Please design the closure for the open ends of the base tubes on our kebab robot. The tubes are stainless, 40 mm wide and 60 mm high outside, with 3 mm walls and outside corners of 4 mm radius. They are sawn square.

The ends lie just above the floor, where fat drips and the machine is hosed down every evening. Water and dirt must not get in at the end, and there should be no ledge or sharp corner for a cleaning cloth or a hand to catch on. The closure carries no load and never has to come off.

Each machine has six such ends, so we need 360 a year.

The only task is to close a sawn tube end for good and leave it easy to wipe. A plastic plug would leave a joint for fat to creep into, so I choose a plate of the tube's own 304 steel, welded all round.

It is cut by laser from 2 mm sheet. With no load on it, it needs only enough metal to weld to the 3 mm wall.

The outline repeats the tube's: 40 × 60 mm with 4 mm corners. The plate therefore lies on the full wall all the way round, and the weld can be dressed flush without a step. An inset plate would need closer fitting to the inside of the tube. There are no holes or folds. Tumbling takes off the laser's burr before welding.

The part in CadQuery (millimetres):

```python
"""Tube cap."""

import cadquery as cq

WIDE = 60
NARROW = 40
CORNER = 4
CAP = 2  # plates that close the tubes

result = (
    cq.Workplane("XY")
    .box(NARROW, WIDE, CAP, centered=(True, True, False))
    .edges("|Z")
    .fillet(CORNER)
)
```
